Design the starboard half of a drone's wet wing centre section, which holds petrol with up to 10 % ethanol at 0.05 bar and carries half of a 5 kg pod at 4 g, 100 N; four are needed a year. With x aft from the leading edge, y from the aircraft's centre line and z up, it keeps a 513 mm chord section, 19 % thick with 2 % camber, 3° nose-up, and meets a nacelle at y = 191, a dry trailing edge at x = 328 and the port half, whose 2.5 mm wall and 41 and 22 mm spar sleeves end at y = 8.5. Spars of 35 and 16 mm pass at x = 160 and 255, z = 0; M5 pylon screws rise at x = 95 and 215, y = 28, to a seat at z = −54, and a 24 mm filler neck at (110, 48, 52) and a 16 mm cock boss at (208, 177, −49) are bonded in.

Wing skin, tank, spar sleeves and pylon seats in one body would need a complex mould, so at four a year I sinter it in PA12. The nylon is porous; the inside is sealed and lined with 0.2 mm of epoxy.

The wall is 2.5 mm. Between the baffle and the end wall the skin spans 159 mm, so 0.05 bar gives at most 0.75 × 0.005 × (159 / 2.5)² = 15 MPa, against about 42 MPa for the nylon.

The baffle at y = 28 slows the fuel through three windows and three small holes at roof and floor. It also ties the pylon's two insert bosses to the spar sleeves. Their holes are blind, with 4 mm of nylon above, so no screw opens a leak.

At the seam a lip enters the port half by 17 mm, and collars lap its spar sleeves by the same length. A 0.2 mm gap all round leaves room for adhesive. Five beads, 1 mm high, run round the outside.

The model, in CadQuery:

```python
"""Right tank."""

from math import copysign, radians, sqrt, tan
import cadquery as cq

WALL = 2  # sintered shells
FIT = 0.2  # play of small sintered sockets, on the diameter
WIDE_FIT = 0.4  # of long ones, and of those that must line up from piece to piece: the thickest line that epoxy takes
MAIN_SPAR = 35
REAR_SPAR = 16
SPAR_X = 160
REAR_X = 255
SPARS = ((SPAR_X, MAIN_SPAR), (REAR_X, REAR_SPAR))
CHORD = 513
THICK, HINGE, CAMBER = 0.19, 0.64, 0.02  # as shares of the chord
INCIDENCE = 3
TANK_Y, TANK_X, TANK_WALL, TANK_LAP = 191, 328, 2.5, 17  # the joints to the nacelles and to the tail
BEAD_Y, BEAD_W, BEAD_H = range(66, 163, 24), 3, 1
BAFFLE_Y = 28
BAFFLE_WINDOWS, LIMBER_HOLES = ((52, 10, 36), (212, 10, 36), (295, 4, 30)), ((142, 46), (175, -45), (322, -39))
FILLER_AT, COCK_AT = (110, 48, 52), (208, 177, -49)
NECK_D, NECK_L, FITTING_D, FITTING_L = 24, 11, 16, 10
PYLON_SEAT = -54
PYLON_BOLTS = [(x, BAFFLE_Y) for x in (95, 215)]
X, Y, Z = cq.Vector(1, 0, 0), cq.Vector(0, 1, 0), cq.Vector(0, 0, 1)


def skin(y, s):
    """A point of the skin: s squared is its share of the chord, and s is negative on the lower side."""
    u = s * s
    half = 5 * THICK * (0.2969 * abs(s) - 0.126 * u - 0.3516 * u**2 + 0.2843 * u**3 - 0.1015 * u**4)
    mean = 4 * CAMBER * u * (1 - u) - u * tan(radians(INCIDENCE))
    return cq.Vector(CHORD * u, y, CHORD * (mean + copysign(half, s)))


def way(y, s):
    """The skin's derivative by s."""
    return (skin(y, s + 1e-5) - skin(y, s - 1e-5)) * (1 / 2e-5)


def behind(x):
    """The space aft of x, over the tank's whole width."""
    return cq.Workplane("XY").box(TANK_X + 5 - x, TANK_Y + TANK_LAP, 120, centered=False).translate((x, -TANK_LAP, -60))


def peg(at, way, d, length):
    """A round boss or hole, from a point along a direction."""
    return cq.Workplane(cq.Plane(at, X, way)).circle(d / 2).extrude(length)


def socket(at, way, d, length, lead=0.8):
    """A hole with a lead-in chamfer."""
    r = d / 2
    return (
        cq.Workplane(cq.Plane(at, X, X.cross(way)))
        .polyline([(0, 0), (r + lead, 0), (r, lead), (r, length), (0, length)])
        .close()
        .revolve(360, (0, 0, 0), (0, 1, 0))
    )


def foil(y, length, inset=0.0):
    """The wing's section at y up to the hinge line, drawn in by inset and extruded along +y."""
    steps = [sqrt(HINGE) * k / 12 for k in range(-12, 13)]
    points = [skin(y, s) + way(y, s).normalized().cross(Y) * -inset for s in steps]
    return (
        cq.Workplane("XZ", origin=(0, y, 0))
        .spline([(p.x, p.z) for p in points], parameters=steps)
        .close()
        .extrude(-length)
    )


TANK_BOSSES = [(FILLER_AT, NECK_D, NECK_L), (COCK_AT, FITTING_D, FITTING_L)]


def tank_lap():
    """The lip by which the starboard half enters the port half."""
    bore = foil(-TANK_LAP, TANK_LAP + 6, TANK_WALL + WALL).cut(behind(TANK_X - TANK_WALL - WALL))
    lip = foil(-TANK_LAP, TANK_LAP, TANK_WALL + WIDE_FIT / 2).cut(behind(TANK_X - TANK_WALL - WIDE_FIT / 2))
    root = foil(0, 6, TANK_WALL / 2).cut(behind(TANK_X - 1))
    return lip.union(root).cut(bore)


seam = TANK_LAP / 2

# below its windows, fuel passes only by the small holes
baffle = cq.Workplane("XZ", origin=(0, BAFFLE_Y, 0)).moveTo(TANK_X / 2, 0).rect(TANK_X, 120)
for x, z, d in (*BAFFLE_WINDOWS, *((x, z, 8) for x, z in LIMBER_HOLES)):
    baffle = baffle.moveTo(x, z).circle(d / 2)
baffle = baffle.extrude(TANK_WALL / 2, both=True)

room = foil(-TANK_LAP, TANK_Y - TANK_WALL + TANK_LAP, TANK_WALL).cut(behind(TANK_X - TANK_WALL)).cut(baffle)
for x, d in SPARS:
    room = room.cut(peg((x, -TANK_LAP, 0), Y, d + 6, TANK_Y + TANK_LAP))
for x, y in PYLON_BOLTS:
    room = room.cut(peg((x, y, PYLON_SEAT), Z, 14, 18))
for at, d, length in TANK_BOSSES:
    room = room.cut(peg(at, Z * -copysign(1, at[2]), d + 8, length))

tank = foil(seam, TANK_Y - seam)
for y in BEAD_Y:
    tank = tank.union(foil(y - BEAD_W / 2, BEAD_W, -BEAD_H))
tank = tank.cut(behind(TANK_X))
for x, y in PYLON_BOLTS:
    tank = tank.union(peg((x, y, PYLON_SEAT), Z, 12, 12))
for at, d, length in TANK_BOSSES:
    tank = tank.union(peg(at, Z * -copysign(1, at[2]), d + 7, length))
tank = tank.cut(room)

tank = tank.union(tank_lap().translate((0, seam, 0)))
for x, d in SPARS:  # collars lap the port half's spar sleeves
    tank = tank.union(peg((x, -seam, 0), Y, d + 6 + 2 * TANK_WALL, TANK_LAP + 6))
    tank = tank.cut(socket((x, -seam, 0), Y, d + 6 + WIDE_FIT, TANK_LAP))
for x, d in SPARS:
    tank = tank.cut(socket((x, TANK_Y, 0), Y * -1, d + WIDE_FIT, TANK_Y + TANK_LAP))
for x, y in PYLON_BOLTS:
    tank = tank.cut(peg((x, y, PYLON_SEAT), Z, 6, 14))
for at, d, length in TANK_BOSSES:
    tank = tank.cut(peg(at, Z * -copysign(1, at[2]), d + FIT, length + 2))

result = tank
```
